Behind an opening in the back of a machine's plastic tub run a V-belt and the motor's pulley. This cover keeps fingers and splashes out. It comes off whenever the belt is tensioned, and 200 are needed a year.

- Datum: centre of the opening, on the tub's outer face.
- The opening is 86 mm wide and 68 mm high. Its upper edge is a steel rail, whose face is flush with the tub's.
- M4 threads, 6 mm deep, lie 51 mm to either side, 25 mm above and below the datum.
- An overflow slot starts 43 mm below the datum and must stay open.
- A cable socket limits the cover to 61 mm on one side. Another panel begins 59 mm above.
- The cover carries no load except a knock or a push by hand.
- It must not rust, and it is removed with a hand tool from outside.

A flat plate is enough, as the tub's back and the rail's face lie in one plane. I rout it from 6 mm polypropylene: stiff enough over an 86 mm opening for a push by hand, and not harmed by water.

At 114 x 80 mm it overlaps the opening by 14 mm at each side, which makes room for the screws, and by 6 mm at top and bottom. The upper overlap lies against the rail and closes the opening's open edge. The lower edge ends 40 mm below the centre, 3 mm above the overflow slot, so the cover can't hold back a spill. At the side it stays 4 mm inside the limit set by the socket.

Four 4.5 mm holes give the M4 screws 0.5 mm of play. An M4 x 12 screw passes the 6 mm plate and fills the 6 mm of thread behind it. The corners are rounded to 6 mm.

CAD program (FreeCAD, mm):

```python
"""Belt hatch."""

import FreeCAD as App
import Part
from FreeCAD import Vector

THIN = 6
HATCH_SIZE = (114, 80)
HATCH_SCREW_Z = 25
Z = Vector(0, 0, 1)
SIDES = (-1, 1)


def drill(shape, d, depth, along, *mouths):
    return shape.cut([Part.makeCylinder(d / 2, depth, m, along) for m in mouths])


def rounded(width, height, radius):
    x, y = width / 2, height / 2
    k = radius * (1 - 0.5 ** 0.5)  # from the corner to the middle of its arc
    edges = [
        Part.LineSegment(Vector(-x + radius, -y, 0), Vector(x - radius, -y, 0)),
        Part.Arc(Vector(x - radius, -y, 0), Vector(x - k, -y + k, 0), Vector(x, -y + radius, 0)),
        Part.LineSegment(Vector(x, -y + radius, 0), Vector(x, y - radius, 0)),
        Part.Arc(Vector(x, y - radius, 0), Vector(x - k, y - k, 0), Vector(x - radius, y, 0)),
        Part.LineSegment(Vector(x - radius, y, 0), Vector(-x + radius, y, 0)),
        Part.Arc(Vector(-x + radius, y, 0), Vector(-x + k, y - k, 0), Vector(-x, y - radius, 0)),
        Part.LineSegment(Vector(-x, y - radius, 0), Vector(-x, -y + radius, 0)),
        Part.Arc(Vector(-x, -y + radius, 0), Vector(-x + k, -y + k, 0), Vector(-x + radius, -y, 0)),
    ]
    return Part.Face(Part.Wire([e.toShape() for e in edges]))


HATCH_SCREWS = [(a * (HATCH_SIZE[0] / 2 - THIN), b * HATCH_SCREW_Z) for a in SIDES for b in SIDES]
size = HATCH_SIZE
screws = HATCH_SCREWS

part = rounded(*size, THIN).extrude(Z * THIN)
part = drill(part, 4.5, THIN, Z, *[Vector(x, y, 0) for x, y in screws])

result = part
Part.show(result)
```
